Please design the lid over the avionics on the back of a mapping drone's pod. Datum: x from the centre plane, y aft, z up from the ground.

The opening is 112 wide and 120 long with 14 mm corners, centred at x 0, y 112. The lid continues the pod's arched back: its crown is at z 215.6 at y 51, z 213.9 at y 121 and z 206.4 at y 192, and the surface falls about 7 mm toward x ±56. I will send the surface.

The ledge under the lid lies 1.55 mm below that surface. A foam gasket, 1.5 mm thick when free, runs in a groove in it from 0.7 to 3.7 mm inside the opening's edge, and must be pressed to 1.0 mm. The groove's floor lies 2.5 mm below the surface. Four M3 button-head screws stand square to the surface at x ±48, y 63 and 161.

It sees sun, drizzle and about 5 N of air suction. We need 100 a year.

The lid has to follow a doubly curved back and press evenly on a gasket. At 100 a year a forming tool for so small a piece isn't worthwhile, so it is sintered in PA12 and painted against the sun. It is built on edge, so that it stays true.

The wall is 1.5 mm throughout. That puts its inner face 0.05 mm above the ledge and 1.0 mm above the gasket's floor, which is the squeeze asked for. The arch stiffens it against 5 N, so it has no ribs.

The gasket pushes harder than the air, though. Squeezed by a third, soft closed-cell foam gives about 0.03 N/mm2, which on 426 x 3 mm is 38 N. The arch holds the front and rear edges, but the long sides run nearly straight for 98 mm between the four screws asked for. There 0.09 N/mm would lift a flat strip of this wall, 25 mm wide and of 1650 N/mm2, by 1.9 mm, even with its ends held fast. The arch takes only part of that, so four screws wouldn't keep the gasket at 1.0 mm along the sides. The lid therefore has two more, at x ±48, y 112. At half the span the same strip lifts a sixteenth as much, 0.12 mm, which still leaves the gasket squeezed by a quarter there. I ask the body's designer for a boss under each of the two, like those of the other four: 10 mm across, down to 7.5 mm below the lid's outer surface, with an M3 x 4 insert whose top lies 1.8 mm below that surface.

The outline is 0.4 mm smaller than the opening all round, 111.2 x 119.2 mm, which leaves room for paint and for lifting it out. The six holes are 3.4 mm. They lie inside the gasket's line, so the screw heads must cover them; an M3 button head is 5.7 mm across and does. But a bare head on painted nylon isn't tight, and drizzle can creep down the screw to the avionics. Each screw therefore has a soft sealing washer, 0.5 mm thick, under its head. With it, an M3 x 6 screw still reaches 3.7 mm into its insert.

CAD program (build123d, mm):

```python
"""Avionics hatch."""

import functools
import math
from bisect import bisect
from itertools import accumulate
from build123d import *

WALL = 1.5  # wall of the pod
FAR = 1000
M3_CLEAR = 3.4
POD = Pos(0, -10, 170) * Rot(6, 0, 0)
NOSE_DOME = 62
POD_ROWS = [  # y, half width, belly, widest line, back, fullness below, lean of the section
    (-274, 52, -40, 0, 31, 2.5, 0),
    (-195, 60, -51, 0, 38, 2.5, 0),
    (-155, 72, -61, 0, 43, 2.5, 0),
    (-110, 83, -68, 0, 47, 2.5, 0),
    (-55, 93, -74, 0, 47, 2.5, 0),
    (5, 98, -79, 0, 44, 2.5, 0),
    (65, 99, -86, -8, 39, 2.6, 0),
    (135, 97, -92, -19, 30, 2.7, 0),
    (205, 90, -95, -30, 15, 2.8, 0),
    (265, 76, -99, -52, -3, 2.6, 2),  # the tail's shape
    (315, 58, -107, -68, -23, 2.3, 4),
    (356, 36, -116, -80, -44, 2, 6),
]
POD_BACK_FULL, POD_DRAFT = 2.25, 2.5
PAYLOAD_FRONT = 20
COVER_GAP = 0.4
COVER_SCREWS = [(x, y) for y in (-135, -20) for x in (30, -30)]
PAYLOAD_SCREWS = [(x, y) for y in (206, PAYLOAD_FRONT + 7) for x in (30, -30)]
SHOULDER_SCREW = (69, 20)  # x and y of two other screws on the pod's back, ahead of this lid
HATCH_SCREW = (-19, -5.5)  # y and z on the pod's side
TOP_HATCH = (0, 112, 112, 120)  # x, y, width, length over the avionics; its outline
TOP_SCREWS = [(x, y) for y in (63, 112, 161) for x in (48, -48)]  # the middle pair holds the long sides down on the gasket


def other(place):
    """The same place on the other side of the aircraft."""
    p, x, z = place.position, place.x_axis.direction, place.z_axis.direction
    return Plane((-p.X, p.Y, p.Z), x_dir=(x.X, -x.Y, -x.Z), z_dir=(-z.X, z.Y, z.Z)).location


def both(*places):
    return [*places, *map(other, places)]


def facing(point, way):
    return Plane(point, z_dir=way).location


def on_surface(solid, start, way):
    """Where a ray from outside meets the solid; z points out of it."""
    point, normal = min(((p, n) for face in solid.faces() for p, n in face.find_intersection_points(Axis(start, way))), key=lambda hit: (hit[0] - Vector(start)).length)
    return facing(point, normal if normal.dot(Vector(way)) < 0 else -normal)


def drum(d, z0, z1):
    return Solid.make_cylinder(d / 2, z1 - z0, Plane.XY.offset(z0))


def bore(d, z0, z1):
    """Cuts a hole along z at the current locations."""
    add(drum(d, z0, z1), mode=Mode.SUBTRACT)


def window(x, y, width, length, corner=None, z=(-FAR, FAR)):
    """An upright prism with round corners; a slot or a hole if no corner is given."""
    with BuildSketch(Plane.XY.offset(z[0])) as outline:
        with Locations((x, y)):
            if corner:
                RectangleRounded(width, length, corner)
            elif width == length:
                Circle(width / 2)
            else:
                SlotOverall(max(width, length), min(width, length), rotation=90 * (length > width))
    return Solid.extrude(outline.face().moved(Pos(0, 0, z[0])), (0, 0, z[1] - z[0]))


def even(rows, count):
    """Rows at even steps, on curves that pass through the given ones and never overshoot them."""
    steps = [math.hypot(b[0] - a[0], max(abs(v - u) for u, v in zip(a[1:], b[1:]))) for a, b in zip(rows, rows[1:])]
    rates = [[(v - u) / h for u, v in zip(a, b)] for a, b, h in zip(rows, rows[1:], steps)]
    slopes = [rates[0], *([2 * p * q / (p + q) if p * q > 0 else 0 for p, q in zip(a, b)] for a, b in zip(rates, rates[1:])), rates[-1]]
    out = []
    for i in range(count):
        s, k = i * sum(steps) / (count - 1), 0
        while k < len(steps) - 1 and s > steps[k]:
            s, k = s - steps[k], k + 1
        t, h = s / steps[k], steps[k]
        out.append([(1 + 2 * t) * (1 - t) ** 2 * a + t * (1 - t) ** 2 * h * p + t * t * (3 - 2 * t) * b + t * t * (t - 1) * h * q for a, b, p, q in zip(rows[k], rows[k + 1], slopes[k], slopes[k + 1])])
    return out


def pod_arch(row, way):
    """Thirteen points over the back (way 1) or under the belly (-1) of a section, each with its tangent."""
    y, half, low, mid, high, full, lean = row
    rise, power = (high - mid, min(full, POD_BACK_FULL)) if way > 0 else (low - mid, full)
    draft = math.tan(math.radians(POD_DRAFT)) * abs(rise) * min(2 * (full - 2), 1)
    up = Vector(0, math.sin(math.radians(lean)), math.cos(math.radians(lean)))
    turns = [k * math.pi / 400 for k in range(401)]
    ups = [abs(math.sin(t)) ** (2 / power) if 0 < k < 400 else 0 for k, t in enumerate(turns)]
    fine = [Vector((half - draft * r) * math.copysign(abs(math.cos(t)) ** (2 / power), math.cos(t)), y, mid) + up * (rise * r) for t, r in zip(turns, ups)]
    run = [0, *accumulate((b - a).length for a, b in zip(fine, fine[1:]))]
    spots = [(bisect(run, s := run[-1] * k / 12) - 1, s) for k in range(1, 12)]
    inner = [(fine[i] + (fine[i + 1] - fine[i]) * ((s - run[i]) / (run[i + 1] - run[i])), fine[i + 1] - fine[i]) for i, s in spots]
    return [(fine[0], up * rise + Vector(-draft, 0, 0)), *inner, (fine[-1], -up * rise + Vector(-draft, 0, 0))]


@functools.cache
def pod_arches():
    y, half, low, mid, high, full, lean = POD_ROWS[0]
    dome = [(y + NOSE_DOME * (1 - math.sqrt(1 - f * f)), half * f, low * f, mid, high * f, full, lean) for f in (0.06, 0.2, 0.35, 0.5, 0.65, 0.8, 0.9)]
    return [{way: pod_arch(row, way) for way in (1, -1)} for row in even(dome + POD_ROWS[1:], 40)]


@functools.cache
def pod(depth=0):
    """The pod in its own frame, or what lies that deep under its surface."""
    arches, wires = pod_arches(), []
    for k, arch in enumerate(arches):
        edges = []
        for way in (1, -1):
            points = []
            for i, (point, tangent) in enumerate(arch[way]):
                if i in (0, 12):
                    tangent = arch[1][i][1].normalized() * way - arch[-1][i][1].normalized() * way
                along = Vector(0, 1, 0) if k in (0, len(arches) - 1) else arches[k + 1][way][i][0] - arches[k - 1][way][i][0]
                if k == len(arches) - 1:
                    along = (arch[1][0][0] - arch[1][12][0]).cross(arch[1][6][0] - arch[-1][6][0])
                    along *= math.copysign(1, along.Y)
                inward = Vector(0, 1, 0) if k == 0 else tangent.cross(along).normalized() * way
                points.append(point + inward * depth)
            step = sum((b - a).length for a, b in zip(points, points[1:])) / 12
            edges.append(Edge.make_spline(points, [arch[way][i][1].normalized() * step for i in (0, 12)], parameters=list(range(13)), scale=False))
        wires.append(Wire(edges))
    return Solid.make_loft(wires)


@functools.cache
def pod_screws():
    """The places of the screws that lie on the pod's surface, by what they hold."""
    below = lambda spots: [POD * on_surface(pod(), (x, y, -200), (0, 0, 1)) for x, y in spots]
    return dict(
        cover=below(COVER_SCREWS),
        payload=below(PAYLOAD_SCREWS),
        hatch=both(POD * on_surface(pod(), (200, *HATCH_SCREW), (-1, 0, 0))),
        top=[on_surface(POD * pod(), (x, y, 300), (0, 0, -1)) for x, y in TOP_SCREWS],
        shoulder=both(on_surface(POD * pod(), (*SHOULDER_SCREW, 300), (0, 0, -1))),
    )


def top_hatch_prism(grow=0, low=195):
    x, y, width, length = TOP_HATCH
    return window(x, y, width + 2 * grow, length + 2 * grow, 14 + grow, (low, 230))


with BuildPart() as hatch:
    add((POD * pod() & top_hatch_prism(-COVER_GAP)) - POD * pod(WALL))
    with Locations(*pod_screws()["top"]):
        bore(M3_CLEAR, -5, 5)  # a soft washer under each screw's head seals it

result = hatch.part
```
